Needed: a cross pin for the plunger of a dial indicator. It stops the plunger turning, takes the return spring's hook and ends the inward travel. All distances are from the plunger's axis unless stated.

- Plunger: 4.46 mm diameter, with an M2 cross hole 3 mm deep from its surface.
- Fixed guide slot: 1.8 mm wide, mouth at 8.5 mm, floor at 10.5 mm. The pin slides along it for 30.5 mm.
- Spring hook: 0.18 mm wire, to sit at 6.5 mm, pulling along the plunger with up to 0.62 N.
- Inward stop: the end face of a fixed bush, from 2.25 to 3.47 mm. At rest it is 31.9 mm from the pin's centre line; travel must end after 30.5 mm.
- Load on that stop: 100 N.
- Fitted through the open back of the case, where only a narrow driver reaches.
- 10,000 a year, light oil mist.

The stop fixes the largest diameter: 31.9 − 30.5 = 1.4 mm of radius, so a 2.8 mm collar. It is 1 mm long and sits against the plunger, where the lever is shortest. The 100 N acts 0.5 mm above the surface. At the thread's root, 1.5 mm across and 0.4 mm down, this gives 90 N mm/0.338 mm³ = 266 MPa, against about 940 MPa of yield for class 10.9.

That strength and the volume suit bolt steel wire: the collar is upset, thread and groove are rolled, and the pin is hardened and ground where it runs.

The end is 1.75 mm across for 2 mm, which leaves 0.05 mm in the slot. It reaches 9.83 mm from the axis, so it enters the slot by 1.33 mm and stays off the floor. A groove 0.6 mm wide and 1.6 mm across, centred at 6.5 mm, keeps the hook in place. A 0.4 mm screwdriver slot crosses the free end.

The model, in CadQuery:

```python
"""Guide pin. z = 0 is the plunger's surface, 2.23 mm from its axis; +z points out to the guide slot."""

import cadquery as cq

SPRING_Y = 6.5
SPINDLE_D = 4.5
SPINDLE_PLAY = 0.04  # the bushes close by 0.01 to 0.02 of it when they are pressed in
SPINDLE_R = (SPINDLE_D - SPINDLE_PLAY) / 2
PIN_D = 1.9
PIN_L = 7.6
PIN_COLLAR_D = 2.8
PIN_COLLAR_L = 1
PIN_THREAD = 2
PIN_THREAD_L = 2.4
PIN_NECK_D = 1.74
PIN_NECK_L = 0.4
PIN_END_D, PIN_END_L, PIN_SLOT_W, PIN_SLOT_DEPTH = 1.75, 2, 0.4, 0.5
HOOK_D, HOOK_W, HOOK_AT = 1.6, 0.6, SPRING_Y - SPINDLE_R  # the pin's groove for the spring's hook


def steps(start, *rows):
    """Round steps along z, each given as (diameter, where it ends)."""
    body = cq.Workplane("XY")
    for d, end in rows:
        body = body.union(cq.Workplane("XY", origin=(0, 0, start)).circle(d / 2).extrude(end - start))
        start = end
    return body


def threaded_end(thread, length, neck_d, neck_l):
    """A stud below z = 0, with a neck at its shoulder."""
    stud = steps(-length, (thread, -neck_l), (neck_d, 0))
    return stud.faces("<Z").edges().chamfer((thread - neck_d) / 2)


pin = (
    steps(0, (PIN_COLLAR_D, PIN_COLLAR_L), (PIN_D, HOOK_AT - HOOK_W / 2), (HOOK_D, HOOK_AT + HOOK_W / 2),
          (PIN_D, PIN_L - PIN_END_L), (PIN_END_D, PIN_L))
    .union(threaded_end(PIN_THREAD, PIN_THREAD_L, PIN_NECK_D, PIN_NECK_L))
    .cut(
        cq.Workplane("XY", origin=(0, 0, PIN_L - PIN_SLOT_DEPTH))
        .rect(PIN_COLLAR_D, PIN_SLOT_W)
        .extrude(PIN_SLOT_DEPTH)
    )
)

result = pin
```
